- Stops air leaking in between a suction fan and the duct above it.
- Datum: the fan's axis and its flat top face.
- Fan: inlet hole 26 in diameter; the top face is flat out to 58.
- Duct: a hole of the same size on the same axis. Its underside slopes slightly, from 2.2 above the fan at the front to 2.6 at the rear, and is flat out to 44.
- The duct is lowered onto the fan and screwed down beside it; the fan itself sits in soft rubber and vibrates.
- Pressure difference: up to 10,000 Pa. Fine dust, warm air.
- 50,000 a year.

The gap is uneven and one side of it vibrates, so the seal has to follow both without pushing the fan down hard. Soft foam does this. At 3.5 mm thick it is squeezed by 26 % where the gap is widest and by 37 % where it is narrowest, so it bears all round.

The ring is 27 mm inside, 1 mm more than the inlet, which keeps its edge out of the air stream if it is placed slightly off centre. Outside it is 40 mm, within the flat faces of both fan and duct. That leaves a band 6.5 mm wide against the suction.

It is cut from flat sheet with a steel-rule die. The shape has no height features, so a mould would add cost and nothing else.

The part in OpenSCAD (millimetres):

```openscad
// Fan seal.

$fn = 96;

FAN_EYE = 26;
HEIGHT = 3.5;
eps = 0.01;

difference() {
    cylinder(d = FAN_EYE + 14, h = HEIGHT);
    translate([0, 0, -eps])
        cylinder(d = FAN_EYE + 1, h = HEIGHT + 2 * eps);
}
```
